We need the fixed half of a sliding seal for a 10 mm steel lance that enters a vacuum chamber from above. It stands on a 316L stainless coupling with a 24 mm hexagon, whose top face is the datum; that face has a centring recess of 16 mm, 2.2 mm deep, and the two are never parted. A PTFE ferrule, tapering from 11.2 to 13.4 mm over 4 mm of length, has the wide end of its taper 22.5 mm above the datum. A nut with an M16 x 1 thread 10 mm deep presses it down with 1 N m; its lower edge starts 15.5 mm up. The body also guides the lance as it slides. Twenty are made each year, for metal-organic vapour and cleaning solvents.

The seal works by wedging, so the body's main feature is a cone that matches the ferrule: 13.4 mm at the mouth, 11.2 mm at 4 mm depth, about 15° a side. One more millimetre of straight room below lets the ferrule creep down as it is tightened.

The lance is guided here by a 10.2 mm bore, 0.1 mm clear all round. Cone, bore and M16 x 1 thread are turned from 316L bar, the cone together with the thread, so that the nut presses squarely. At the mouth only about 0.6 mm of metal is left between cone and chamfer, which 1 N m allows but rough handling does not.

A 15.9 mm spigot, 2 mm long, drops into the coupling's recess. The 22.5 mm collar above it is welded on, so there is no second seal to leak. A 24 mm hexagon, 7 mm high, takes the spanner that holds against the nut, and leaves 4 mm under the nut for tightening.

CAD program (CadQuery, mm):

```python
"""Gland body. The hexagon's underside is z = 0; the coupling's top face, the datum, is z = -4.5."""

from math import radians, sqrt, tan
import cadquery as cq

SLIP = 0.1
HEX_AF = 24
GLAND_COLLAR_D, GLAND_COLLAR_H, GLAND_HEX = 22.5, 4.5, 7
PASSAGE = 10.2
GLAND_SPIGOT, GLAND_STUB, GLAND_EDGE = 16, 11, 0.7
NUT_THREAD = 16
FERRULE_D, FERRULE_TIP = 13.4, 11.2
FERRULE_CONE = 4
FERRULE_ROOM = 1
WELD_SOCKET = 2


def turned(*points):
    """A solid turned about z from (radius, height) points."""
    return cq.Workplane("XZ").polyline(points).close().revolve(360, (0, 0, 0), (0, 1, 0))


def hexagon(af, z, height):
    """A spanner hexagon with its corners turned off at 30 degrees; one corner points to +x."""
    r, land = af / sqrt(3) + 0.1, af / 2 - 0.3
    drop = (r - land) * tan(radians(30))
    blank = turned((0, z), (land, z), (r, z + drop), (r, z + height - drop), (land, z + height), (0, z + height))
    return cq.Workplane("XY", origin=(0, 0, z)).polygon(6, 2 * af / sqrt(3)).extrude(height).intersect(blank)


top = GLAND_HEX + GLAND_STUB
ferrule_seat = turned(
    (0, top - FERRULE_CONE), (FERRULE_TIP / 2, top - FERRULE_CONE), (FERRULE_D / 2, top), (0, top)
)

result = (
    cq.Workplane("XY")
    .circle(GLAND_COLLAR_D / 2)
    .extrude(-GLAND_COLLAR_H)
    .faces("<Z")
    .workplane()
    .circle((GLAND_SPIGOT - SLIP) / 2)
    .extrude(WELD_SOCKET)
    .union(hexagon(HEX_AF, 0, GLAND_HEX))
    .faces(">Z")
    .workplane(origin=(0, 0, GLAND_HEX))
    .circle(NUT_THREAD / 2)
    .extrude(GLAND_STUB)
    .faces(">Z")
    .edges()
    .chamfer(GLAND_EDGE)
    .faces(">Z")
    .workplane(origin=(0, 0, top))
    .cboreHole(PASSAGE, FERRULE_TIP, FERRULE_CONE + FERRULE_ROOM)
    .cut(ferrule_seat)
)
```
